When a gripper closes on a sprue, this pad must move in by 0.7 mm and bring a target to a sensor, then carry the grip: up to 160 N, and 100 N along the jaw towards the tip. Sprues may press at either end.

Sizes are in the jaw's frame: x into the jaw, z along it.

- Gripping face: x = 0.15, z = 18.2 to 42.4, 12 mm wide.
- Jaw: face at x = 3.3; pocket 6.3 × 23.2 mm, corners R1.5, centred on z = 29.9, floor at x = 10.3.
- Two fixed 2 mm pins cross the pocket at x = 6.3, z = 21 and 38.8, and keep the pad in.
- Two springs, 3.5 mm across and 7.3 mm long with the pad out, stand on the floor at z = 24.9 and 34.9.
- Target: an M4×10 set screw at z = 29.9, adjusted from the gripping face. It reaches through a 6 mm hole in the pocket's floor, and with the pad out it ends 1.4 mm from the sensor's face at x = 13.6.

One per gripper, 1,000 a year.

The face has to bite into sprues for years, so I mill the pad from 420 stainless, harden it to about 50 HRC and passivate it. Notches 0.4 mm deep at 1 mm pitch leave 25 crests across the pull.

A 6 mm wide rib behind the face guides the pad in its pocket. The pins pass through two oblong holes, 3.7 × 2.4 mm. With the pad out, the ends of the holes farthest from the gripping face rest on the pins, and 1.7 mm of free length covers the 0.7 mm travel. Along the jaw they have 0.2 mm of play and the rib has 0.3 mm, so the pins take the pull.

The pad's back starts 1.4 mm from the jaw. Two lands, 0.7 mm high, stop it after 0.7 mm. They sit level with the target, so the target still moves in when a sprue at one end rocks the pad. The springs stand in blind holes 5.6 mm deep, and the M4 thread runs through the rib's middle.

CAD program (CadQuery, mm):

```python
"""Pad."""

import cadquery as cq

lead_in = 0.3  # chamfer at the mouths of the spring holes
overcut = 0.01  # tolerance for finding the corners to round beside the lands
jaw_t, jaw_len, tip_x = 12, 42.4, 0.15
face_x = 3.3
cross_pin_d = 2
cross_pin_x = 6.3
cross_pin_dz = 17.8
rib_z = 29.9
pad_from, pad_back, pad_chamfer = 18.2, 1.9, 0.5
serration_count, serration_pitch, serration_depth = 24, 1, 0.4
rib_w, rib_len, rib_top, rib_r, rib_play = 6, 22.6, 8.6, 1.5, 0.3
pad_travel, land_r, land_blend = 0.7, 1.5, 3.2
target_d = 4
target_clear = 4.2
target_thread_from = 2
eye_w = 2.4
pad_spring_hole, pad_spring_x, pad_spring_dz = 3.7, 3, 10
pad_gap = face_x - pad_back
pad_middle = (pad_from + jaw_len) / 2


def pad_eyes():
    """The two oblong holes; their outer ends rest on the cross pins."""
    length = cross_pin_d + pad_gap + rib_play
    return (
        cq.Workplane("XZ", origin=(cross_pin_x + cross_pin_d / 2 - length / 2, 0, rib_z))
        .rarray(1, cross_pin_dz, 1, 2)
        .slot2D(length, eye_w)
        .extrude(jaw_t, both=True)
    )


def serrations():
    return (
        cq.Workplane("XZ", origin=(tip_x, 0, pad_middle))
        .rarray(1, serration_pitch, 1, serration_count)
        .polygon(4, 2 * serration_depth)
        .extrude(jaw_t, both=True)
    )


def rib(height):
    return (
        cq.Workplane("YZ", origin=(pad_back, 0, rib_z))
        .rect(rib_w, rib_len)
        .extrude(height)
        .edges("|X")
        .fillet(rib_r)
    )


def lands(height):
    """The rib's foot, with a land on each side."""
    slot = (
        cq.Workplane("YZ", origin=(pad_back, 0, rib_z))
        .slot2D(rib_w + 2 * land_r, 2 * land_r)
        .extrude(height)
    )
    return (
        rib(height)
        .union(slot)
        .edges("|X")
        .filter(lambda e: abs(abs(e.Center().z - rib_z) - land_r) < overcut)
        .fillet(land_blend)
    )


pad = (
    cq.Workplane("YZ", origin=(tip_x, 0, pad_middle))
    .rect(jaw_t, jaw_len - pad_from)
    .extrude(pad_back - tip_x)
    .edges("|X")
    .chamfer(pad_chamfer)
    .union(lands(pad_gap - pad_travel))
    .union(rib(rib_top - pad_back))
)
pad = (
    pad.faces(">X")
    .workplane(origin=(rib_top, 0, rib_z))
    .rarray(1, pad_spring_dz, 1, 2)
    .cskHole(pad_spring_hole, pad_spring_hole + 2 * lead_in, 90, rib_top - pad_spring_x)
)
pad = (
    pad.faces("<X")
    .workplane(origin=(tip_x, 0, rib_z))
    .cboreHole(target_d, target_clear, target_thread_from - tip_x, rib_top)
)

result = pad.cut(pad_eyes()).cut(serrations())
```
